Inside a robot's forearm, a double-row ball bearing of 60 x 85 x 19 mm carries a belt-driven hollow shaft. Its rear face lies flush with the floor of a round recess, 128 mm across, and something must stop the outer ring from moving out backwards. When the forearm points straight up, the shafts and tubes hanging on this bearing push it that way with up to 150 N.

Taking the recess floor as datum, there are three M5 threads on a 114 mm circle, 120 degrees apart. The inner ring is 68 mm across and the shaft behind it 67 mm; both turn at 3,000 rpm. A pulley 100 mm in diameter begins 11 mm behind the floor. The space is dry. Yearly need: 400.

Only the outer ring may be touched, and the push is light. A flat ring of 3 mm mild steel, laser-cut and plated, does this without machining.

The 72 mm hole clears the turning inner ring by 2 mm all round and the shaft by 2.5 mm. It still laps the outer ring by 6.5 mm in radius. Three screws share 150 N, so each takes 50 N.

The outside is 126 mm, which drops into the 128 mm recess with 1 mm of play all round; the screws and not the rim decide its place. The 5.5 mm holes keep about 3 mm of metal to the edge. Plate and 5 mm screw heads together stand 8 mm off the floor, which leaves 3 mm in front of the pulley.

CAD program (CadQuery, mm):

```python
"""Bearing keeper."""

import cadquery as cq

CLEARANCE = {3: 3.4, 4: 4.5, 5: 5.5, 6: 6.6, 8: 9, 10: 11, 12: 13.5, 16: 17.5}
KEEPER_D = 126
KEEPER_T = 3

result = (
    cq.Workplane("XY")
    .circle(KEEPER_D / 2)
    .circle(72 / 2)
    .polarArray(114 / 2, 30, 360, 3)
    .circle(CLEARANCE[5] / 2)
    .extrude(KEEPER_T)
)
```
